The user of a toy quadcopter changes its battery through the belly, without tools. Please design the door.

Datum: outer belly face z 0, z up, nose at −y, in mm. The opening is 15.5 wide and runs from y −41 to 53, in a floor 1.1 thick. Inside, the floor's edge is free to hook over at both ends. Stops hang from the bay's roof to keep the door from being pushed in: a pair at y 27 and a pair at y 41, each from 5 to 7.75 off the centre line and down to z 2.25, and a rib across the bay at y −39, down to z 2.4. A nail notch 6 wide lies in the floor behind the rear edge. Above the rear end there is 12 mm of height, but the battery's soft leads cross it with their underside at z 9.7, and bend down behind the plugs as far as y 48.3.

The door carries the cell, 14 wide and 62 long, from y −35.5 to 26.5, with its underside at z 2.1. Foam presses it down lightly. Behind it, from y 32 to 44, the battery's mated plugs lie on the door, 6 wide. The cell warms in flight and needs air. Dry use, opened after every flight. Quantity: 100,000 a year.

A door that opens after every flight needs a catch that bends without tiring, so the latch is a tall U rather than a stub. The whole door is one ABS moulding, 15 × 93.5 and 1.1 thick, with 0.2 to 0.25 of gap all round, except for an open corner of 1.7 × 2.55 on each side of the latch.

A tongue in front hooks over the floor's edge. At the rear the U rises 9.5, 12 wide, and its outer leg carries a barb that overlaps the floor by 0.65. A nail in the notch pushes that leg forward. Both legs bend, each over about 7 mm and by half the travel: 1.5 × 1.05 × 0.33 / 7² = 1.1% strain.

Two rails, 1.4 wide and 1 high, stiffen the panel and hold the cell at z 2.1. When the door is pressed in, they meet the rear stops after 0.15. They stand 9.6 apart, so the plugs lie between them. Eight slots, 9 × 2.8, let air reach the cell between the rails.

The model, in FreeCAD:

```python
"""Battery door. Vented belly door with a tongue in front and a U-shaped latch behind."""

import FreeCAD as App
import Part
from FreeCAD import Vector

WALL = 1.1
BAY_FROM = -41
BAY_HALF = 7.75
DOOR_TO = 53  # the door also covers the plug and its leads
RAIL_X, RAIL_W, RAIL_H = 5.5, 1.4, 1  # they stiffen the door and carry the cell
CELL_Y = -4.5
CELL_Z = WALL + RAIL_H
LATCH_W = 12
LATCH_TOP = 9.5
LATCH_GAP = 1.25
BARB = 0.7
DOOR_VENTS, DOOR_VENT_PITCH = 8, 7


def block(x0, x1, y0, y1, z0, z1):
    return Part.makeBox(x1 - x0, y1 - y0, z1 - z0, Vector(x0, y0, z0))


def profile(points, width):
    """Solid from (y, z) points, centred on x = 0."""
    corners = [Vector(-width / 2, y, z) for y, z in points]
    return Part.Face(Part.makePolygon(corners + corners[:1])).extrude(Vector(width, 0, 0))


def slot(length, width, height):
    r = width / 2
    x = length / 2 - r
    outline = [
        Part.LineSegment(Vector(-x, -r, 0), Vector(x, -r, 0)),
        Part.Arc(Vector(x, -r, 0), Vector(x + r, 0, 0), Vector(x, r, 0)),
        Part.LineSegment(Vector(x, r, 0), Vector(-x, r, 0)),
        Part.Arc(Vector(-x, r, 0), Vector(-x - r, 0, 0), Vector(-x, -r, 0)),
    ]
    return Part.Face(Part.Wire([c.toShape() for c in outline])).extrude(Vector(0, 0, height))


half, end = BAY_HALF - 0.25, DOOR_TO - 0.25
leg = end - 1.05 - LATCH_GAP

door = block(-half, half, BAY_FROM + 0.25, leg, 0, WALL)
corners = [e for e in door.Edges
           if abs(e.CenterOfMass.z - WALL / 2) < 0.01 and e.CenterOfMass.y < 0]
door = door.makeFillet(0.6, corners)

vent = slot(9, 2.8, WALL)
first = CELL_Y - (DOOR_VENTS - 1) * DOOR_VENT_PITCH / 2
door = door.cut([vent.translated(Vector(0, first + i * DOOR_VENT_PITCH, 0)) for i in range(DOOR_VENTS)])

rails = [block(x - RAIL_W / 2, x + RAIL_W / 2, BAY_FROM + 1, leg - 2, WALL, CELL_Z)
         for x in (RAIL_X, -RAIL_X)]

top, catch = LATCH_TOP, WALL + 0.1
latch = profile([(leg - 1.15, 0), (leg, 0), (leg + 0.08, top - 1), (end - 1.18, top - 1), (end - 1.05, 0), (end, 0), (end, catch), (end + 0.2 + BARB, catch),
                 (end + 0.2 + BARB, catch + 0.4), (end - 0.05, catch + 2.6), (end - 0.2, top), (leg - 0.95, top)], LATCH_W)
door = door.multiFuse(rails + [latch])

for side in (1, -1):  # draft on the latch's flanks
    x = side * LATCH_W / 2
    flank = Part.makeBox(1, 6, 12, Vector(min(x, x + side), end - 4.5, WALL))
    door = door.cut(flank.rotated(Vector(x, 0, WALL), Vector(0, 1, 0), -side))

tongue = profile([(BAY_FROM + 1.3, WALL - 0.1), (BAY_FROM + 1.3, 2 * WALL), (BAY_FROM - 1.1, 2 * WALL), (BAY_FROM - 1.1, WALL + 0.35), (BAY_FROM - 0.5, WALL + 0.08),
                  (BAY_FROM + 0.25, WALL + 0.08), (BAY_FROM + 0.25, WALL - 0.1)], 8)

result = door.fuse(tongue).removeSplitter()
Part.show(result)
```
